- Closes the electronics opening in a robot's deck, and carries the radio gear.
- Datum: rear wall's outer face, middle line, deck top.
- Opening: 229 wide, from 31 to 224 mm ahead. The electronics tray's flange lies on the deck, 134 mm to each side.
- Seal: foam squeezed to 2 mm on spacer rings. M5 threads at 0 and 128 to each side, 10.5 and 261.5 ahead.
- Leads inside rise 20 mm above the deck.
- The monitor's pipe sweeps across, its underside 51 mm up, +-2.
- On top, all M4 from inside: two radio units (31 and 61 to each side, 63 ahead) and their cover (86 to each side, 69 ahead; 40 to each side, 38 ahead).
- Also an M10 aerial (58 right, 111 ahead), an M12 breather (20 right, 155 ahead) and a 30 mm lead grommet (middle, 63 ahead).
- Hose spray; 20 a year.

The leads want height and the pipe limits it. I set the top 42 mm above the deck, so the pipe passes with 9 mm, and with 7 when its welds are at their worst.

A flat plate on a separate frame would add a second joint to seal. Instead the lid is a pan folded from one sheet of 1.5 mm DC01 steel, which bends cleanly and welds well. The body is 278 x 228 mm, wide enough to stand over the tray's flange. Each wall ends in an outward flange that presses on the foam: 16 mm at the sides, 21 at front and rear, where the screws need room for washers.

At the corners the folded walls meet with a 0.3 mm gap, and the flanges with 0.6. Where the bends end, each corner also has a hole, 3 mm square at the top and 4.5 mm square at the foot, which would let the spray in. Gaps and holes are all welded shut, the holes with filler rod, and the welds are ground flush under the flanges, where the foam lies. Then the lid is powder coated. Six 6 mm holes take the M5 screws with some play, as folding isn't exact. The top is cut for the radio units, their cover, aerial, breather and grommet in the same laser program, so all of it lifts off with the lid.

CAD program (FreeCAD, mm):

```python
"""Rear lid, in the robot's coordinates: x to the right, y ahead, z up from the ground. The brief's datum lies at (0, -335, 330)."""

import math

import FreeCAD as App
import Part
from FreeCAD import Vector

CLEAR = {3: 3.4, 4: 4.5, 5: 5.5, 6: 6.6, 8: 9.0, 10: 11.0}
DECK_Z = 330
GASKET_GAP = 2
BREATHER_AT = (20, -180)
GROMMET_HOLE = 30
LID_W, LID_Y0, LID_Y1, LID_Z, LID_T = 278, -313, -85, 372, 1.5
LID_SIDE, LID_FOOT, LID_SEAT = 16, 21, DECK_Z + GASKET_GAP
LID_SCREWS = [(x, y) for y in (LID_Y0 - 11.5, LID_Y1 + 11.5) for x in (-128, 0, 128)]
SEAM = 0.3  # gap between the walls at the folded corners; the flanges have twice that
COVER_Y = -276
LUG_AT = (86, 10)
RADIO_X = 46
RADIO_Y = COVER_Y + 4
RADIO_PITCH = 30
RADIO_SCREWS = [(sx * RADIO_X + k * RADIO_PITCH / 2, RADIO_Y) for sx in (-1, 1) for k in (-1, 1)]
COVER_LUGS, COVER_BOSSES = ([(sx * x, y) for sx in (-1, 1)] for x, y in (LUG_AT, (40, -21)))
COVER_SCREWS = [(x, COVER_Y + y) for x, y in COVER_LUGS + COVER_BOSSES]
ANTENNA_AT = (58, -224)


def outline(corners):
    """A closed face through corners (point, corner radius); rounded corners are square."""
    edges = []
    for k, (p, radius) in enumerate(corners):
        after, next_radius = corners[(k + 1) % len(corners)]
        a, b = (corners[k - 1][0] - p).normalize(), (after - p).normalize()
        if radius:
            middle = p + (a + b) * (radius * (1 - math.sqrt(0.5)))
            edges.append(Part.Arc(p + a * radius, middle, p + b * radius).toShape())
        edges.append(Part.LineSegment(p + b * radius, after - b * next_radius).toShape())
    return Part.Face(Part.Wire(edges))


def bent(middle, t, r, normal):
    """The section of a sheet of thickness t along a middle line, with the inside radius r at each bend."""
    sides = {1: [], -1: []}
    for k, here in enumerate(middle):
        ways = [(b - a).normalize() for a, b in zip(middle, middle[1:])][max(k - 1, 0):k + 1]
        turn = ways[0].cross(ways[-1]).dot(normal)
        across = normal.cross(ways[0] + ways[-1]) * (1 / (1 + ways[0].dot(ways[-1])))
        for side, found in sides.items():
            radius = (r if turn * side > 0 else r + t) if len(ways) > 1 else 0
            found.append((here + across * (side * t / 2), radius))
    return outline(sides[1] + sides[-1][::-1])


def holes(d, places, way, depth):
    return [Part.makeCylinder(d / 2, depth, Vector(*p), way) for p in places]


def on_z(spots, z):
    return [(x, y, z) for x, y in spots]


def block(x, y, z):
    """A box between the pairs of coordinates x, y and z."""
    return Part.makeBox(*(abs(b - a) for a, b in (x, y, z)), Vector(min(x), min(y), min(z)))


X = Vector(1, 0, 0)
Y = Vector(0, 1, 0)
Z = Vector(0, 0, 1)
DOWN = Vector(0, 0, -1)

t, x, low, high = LID_T, LID_W / 2, LID_SEAT + LID_T / 2, LID_Z - LID_T / 2
y0, y1, m = LID_Y0, LID_Y1, LID_T / 2

across = [(-x - LID_SIDE, low), (m - x, low), (m - x, high), (x - m, high), (x - m, low), (x + LID_SIDE, low)]
section = bent([Vector(px, y0 + 2 * t, pz) for px, pz in across], t, t, Y)
lid = section.extrude(Y * (y1 - y0 - 4 * t))
along = [(y0 - LID_FOOT, low), (y0 + m, low), (y0 + m, high), (y1 - m, high), (y1 - m, low), (y1 + LID_FOOT, low)]
section = bent([Vector(2 * t - x, py, pz) for py, pz in along], t, t, X)
parts = [section.extrude(X * (2 * (x - 2 * t)))]

upright, flat = (LID_SEAT + 2 * t, LID_Z - 2 * t), (LID_SEAT, LID_SEAT + t)
for s in (-1, 1):  # walls and flanges run on into the corners
    parts.append(block((s * x, s * (x - t)), (y0 + t + SEAM, y1 - t - SEAM), upright))
    parts.append(block((s * (x + t), s * (x + LID_SIDE)), (y0 - LID_FOOT + 3, y1 + LID_FOOT - 3), flat))
for y, s in ((y0, -1), (y1, 1)):
    parts.append(block((t + SEAM - x, x - t - SEAM), (y, y - s * t), upright))
    parts.append(block((2 * SEAM - x - t, x + t - 2 * SEAM), (y + s * t, y + s * LID_FOOT), flat))
lid = lid.multiFuse(parts).removeSplitter()

cuts = holes(6, on_z(LID_SCREWS, LID_SEAT), Z, t)
cuts += holes(CLEAR[4], on_z(COVER_SCREWS + RADIO_SCREWS, LID_Z), DOWN, t)
cuts += holes(GROMMET_HOLE, [(0, RADIO_Y, LID_Z)], DOWN, t)
cuts += holes(CLEAR[10], on_z([ANTENNA_AT], LID_Z), DOWN, t)
cuts += holes(12.2, on_z([BREATHER_AT], LID_Z), DOWN, t)

result = lid.cut(cuts).removeSplitter()
Part.show(result)
```
